Background: a tubular desk lamp shines down through a slot along its underside. Mirrors inside give the beam a sharp edge, so that it misses the computer screen. This part closes the slot.

Requirements, measured from the tube's axis:

- Slot: 478 mm long, 12.4 mm wide. Grooves on both sides, 14.2 mm across and 1.2 mm high, are centred 8.5 mm below the axis.
- It goes in from one end, after the mirrors. Their tips reach 10.1 mm down at 3.2 mm off centre, and may sit 0.3 mm lower once bonded.
- A collar turns around the tube, whose outer radius is 12.3 mm. It must not rub this part.
- The beam's edge must stay sharp.
- End plugs close both ends of the tube.
- Dry indoor air, some dust, wiping by hand.
- 50,000 a year.

One section over the whole length makes this an extrusion, sawn to 476.8 mm so that it never holds the end plugs off. Clear polycarbonate keeps the beam's edge, which a frosted part would blur.

The section is a shallow channel with an even 1 mm wall. Its curved floor has an outer radius of 12.1 mm, 0.2 mm inside the tube's. Even when it drops by its play in the grooves, the collar cannot touch it.

The ears are 13.9 mm across and 1 mm high, which leaves 0.15 mm at each side and 0.2 mm in height for sliding.

The mirrors set the inner face. With the lens lying on the grooves' lower faces, there is 0.63 mm above it at the tips. Bonding takes up to 0.3 mm, and about 0.33 mm remains for the scatter of the parts.

The part in OpenSCAD (millimetres):

```openscad
// Lens.

$fn = 96;

WIDTH = 498;
END_L = 10;
TUBE_L = WIDTH - 2 * END_L;
COLLAR_BORE = 25;
TUBE_PLAY = 0.4;
TUBE_R = (COLLAR_BORE - TUBE_PLAY) / 2;
MOUTH_W = 12.4;
GROOVE_W = 14.2;
GROOVE_H = 1.2;
GROOVE_Z = -8.5;
LENS_L = TUBE_L - 1.2;  // sunk, so that the collar never rubs it
LENS_R = TUBE_R - 0.2;
LENS_T = 1;
LENS_PLAY = 0.15;

// Points along the bottom of a circle of radius r, from x to -x
function bottom_arc(r, x, steps = $fn / 4) =
    let (half = asin(x / r))
    [for (i = [0 : steps])
        let (a = half * (1 - 2 * i / steps))
        [r * sin(a), -r * cos(a)]];

module lens_section() {
    side = MOUTH_W - 2 * LENS_PLAY;
    ear = GROOVE_H - 0.2;
    outer = side / 2;
    inner = side / 2 - 1;
    tip = GROOVE_W / 2 - LENS_PLAY;
    top = GROOVE_Z + ear / 2;
    bottom = GROOVE_Z - ear / 2;
    room_r = LENS_R - LENS_T;

    polygon(concat(
        [[inner, top], [tip, top], [tip, bottom], [outer, bottom]],
        bottom_arc(LENS_R, outer),
        [[-outer, bottom], [-tip, bottom], [-tip, top], [-inner, top]],
        bottom_arc(room_r, -inner)
    ));
}

module lens() {
    rotate([90, 0, 90])
        linear_extrude(height = LENS_L, center = true)
            lens_section();
}

lens();
```
